The top of an outdoor robot's body needs a removable cover that also serves as a carrier. Datum: its centre; x across, y along.

- It closes a housing 416 mm long on a foam seal. M3 threads wait below at x ±78, y ±199 and y ±38.5. Nylon stops with a 3.2 mm bore are glued under the lid round these eight holes, and limit the squeeze of the seal.
- Two solar panels, 164 x 150 mm, are glued on top at y ±118, 3 mm up on foam strips. The junction box under each, 36 x 20 mm, reaches down to the lid at y ±183 and is glued to it. Their leads drop there, with plugs that need 12 mm.
- A camera tower 50 mm square stands in the middle on four M3 screws at x ±19, y ±19. The camera's USB plug must pass between them and needs 16 mm.
- A phone hangs from the same four screws underneath. It must receive satellites and mobile data through this part.

It carries 0.5 kg of payload in sun and rain. Ten a year.

The phone underneath decides the material: aluminium would screen it, so the lid is plastic. Polycarbonate is tough enough to take screws near an edge without cracking. Plain sheet turns brittle in the sun and would lose that toughness, so the lid is cut from a UV-protected grade, with the protected face up.

It is a flat sheet 2 mm thick, routed in one setting from above. A flat part needs no mould, and gives panels, tower and seal one plane to sit on. The glued panels stiffen most of its long edges, so it has no ribs.

The size is 170 x 416 mm with 3 mm corners. The width leaves 7 mm outside the screw lines at x ±78. The eight edge holes are 4 mm, to let the lid move with heat: the corner screws are 214 mm from the centre, where over 40 degrees the plastic grows about 0.4 mm more than the aluminium housing. A 3.4 mm hole would leave only 0.2 mm round the screw; 4 mm leaves 0.5 mm, and sealing washers 7 mm across still cover it. The stops move with the lid, and their 3.2 mm bore leaves only 0.1 mm, so their designer is asked to open it to 4 mm too; at 6 mm outside they keep a wall of 1 mm. The four tower holes are 3.4 mm: 27 mm from the centre, the difference is only about 0.05 mm. The panels' leads pass 12 mm holes at y ±183, which the panels' junction boxes cover, glued down all round. The camera's lead passes a 16 mm hole in the centre, inside the tower. No lead hole is open to the rain.

The part in FreeCAD (millimetres):

```python
"""Lid."""

import FreeCAD as App
import Part
from FreeCAD import Vector

WALL_Y = 208
LID_W = 170
LID_T = 2  # polycarbonate sheet, UV-protected face up
LID_R = 3
STUD_U = 199
STUD_W = 78
MID_SCREW_U = 38.5  # screws in the gap between the panels
PANEL_L = 150
PANEL_Y = 118
CLEAR3 = 3.4
EDGE_HOLE = 4  # for M3, with room for the lid to outgrow the housing in the heat
TOWER_POSTS = 38
LEAD_HOLE, CAMERA_HOLE, JUNCTION = 12, 16, (36, 20)  # the leads pass with their plugs on
JUNCTION_Y = PANEL_Y + PANEL_L / 2 - JUNCTION[1] / 2


def corners(x, y):
    return [(i * x / 2, j * y / 2) for j in (-1, 1) for i in (-1, 1)]


LID_STUDS, LID_SCREWS = corners(2 * STUD_W, 2 * STUD_U), corners(2 * STUD_W, 2 * MID_SCREW_U)
TOWER_HOLES = corners(TOWER_POSTS, TOWER_POSTS)


def holes(places, diameter, z, depth):
    """Holes along z, from z upward."""
    return [Part.makeCylinder(diameter / 2, depth, Vector(x, y, z)) for x, y in places]


LID_HOLES = {EDGE_HOLE: LID_STUDS + LID_SCREWS, CLEAR3: TOWER_HOLES, LEAD_HOLE: [(0, -JUNCTION_Y), (0, JUNCTION_Y)], CAMERA_HOLE: [(0, 0)]}

lid = Part.makeBox(LID_W, 2 * WALL_Y, LID_T, Vector(-LID_W / 2, -WALL_Y, 0))
lid = lid.makeFillet(LID_R, [e for e in lid.Edges if e.BoundBox.ZLength > LID_T / 2])
for diameter, places in LID_HOLES.items():
    lid = lid.cut(holes(places, diameter, 0, LID_T))

result = lid
Part.show(result)
```
